At each end of the shooter's flywheel shaft, a plastic hub 60 mm across holds the bearing. Please design the part that carries this hub, outside the shooter's side plate. Four a year.

Take the shaft as datum, with angles from straight ahead, upward. The hub is screwed on with four M4 at 22.5 mm radius, at 45°, 135°, 225° and 315°; the screws come from outside and enter this part by 4 mm. The side plate lies 8 mm further in and has M4 threads at 54 mm radius, at 150°, 205° and 333°, with a spacer tube over each. An 18 mm spacer turns with the shaft and passes through. Speed is 4,700 rpm, and the load on each bearing about 400 N from ball and belt, acting 5.5 mm outside this part's outer face. The shooter sits high on a turning turret, so keep it light.

The part bridges from three outer screws to four inner ones, all in one plane, so a flat plate will do. It is 4 mm 6061, laser-cut, then tapped for the hub.

Four millimetres gives an M4 thread nearly six turns, which is enough for screws that share 400 N. There is no room behind for nuts that could be held.

The disc is 104 mm across. The mounting screws stand at 54 mm radius, just outside it, so each has an 18 mm round lobe with a 4.5 mm hole. The middle hole is 22 mm and clears the turning spacer by 2 mm.

Six windows between 31 and 44 mm radius take out weight. They start 1 mm outside the hub, and leave 8 mm spokes and an 8 mm rim. The load acts 5.5 + 2 = 7.5 mm outside the plate's middle, so it bends the plate as well as pulling it. One spoke that took a pull along its length alone would see 400/(8 x 4) = 12.5 MPa from the pull and 400 x 7.5/(8 x 4²/6) = 141 MPa from bending, 153 MPa together. 6061-T6 yields at about 275 MPa, and the six spokes share the load; what pushes across one runs mostly along others.

The part in FreeCAD (millimetres):

```python
"""Shaft cover."""

import math

import FreeCAD as App
import Part
from FreeCAD import Vector


def polar(centre, radius, angle):
    """The place at a radius and an angle from a centre."""
    return centre + Vector(radius * math.cos(math.radians(angle)), radius * math.sin(math.radians(angle)), 0)


def around(centre, radius, angles):
    return [polar(centre, radius, angle) for angle in angles]


M4 = 4
M4_HOLE = 4.5
SHAFT_HOLE = 20
PLATE = 4
FLYWHEEL = Vector(25, 712, 0)
COVER_R = 52
COVER_POSTS = around(FLYWHEEL, 54, (150, 205, 333))
HUB_SCREWS = around(FLYWHEEL, 22.5, (45, 135, 225, 315))


def discs(centres, diameter):
    return [Part.makeCylinder(diameter / 2, PLATE, centre) for centre in centres]


def sector(centre, inner, outer, start, end, web=0, radius=0):
    """Part of a ring; its straight ends stand half a web inside the two angles."""
    def arc(r):
        lost = math.degrees(math.asin(web / 2 / r))
        return around(centre, r, (start + lost, (start + end) / 2, end - lost))
    low, high = arc(inner), arc(outer)
    wire = Part.Wire([Part.LineSegment(low[0], high[0]).toShape(), Part.Arc(*high).toShape(),
                      Part.LineSegment(high[2], low[2]).toShape(), Part.Arc(*low[::-1]).toShape()])
    solid = Part.Face(wire).extrude(Vector(0, 0, PLATE))
    if not radius:
        return solid
    corners = [e for e in solid.Edges if e.BoundBox.ZLength > PLATE / 2]
    return solid.makeFillet(radius, corners)


def ring_windows(centre, inner, outer, spokes, web, radius=2.5):
    return [sector(centre, inner, outer, start, end, web, radius)
            for start, end in zip(spokes, spokes[1:])]


def make_shaft_cover():
    plate = discs([FLYWHEEL], 2 * COVER_R)[0]
    cover = plate.multiFuse(discs(COVER_POSTS, 18)).removeSplitter()
    cover = cover.cut(ring_windows(FLYWHEEL, 31, 44, range(-10, 351, 60), 8, 3)
                      + discs([FLYWHEEL], SHAFT_HOLE + 2)
                      + discs(COVER_POSTS, M4_HOLE)
                      + discs(HUB_SCREWS, M4))
    # The piece's origin is the flywheel's centre.
    return cover.removeSplitter().translated(-FLYWHEEL)


result = make_shaft_cover()
Part.show(result)
```
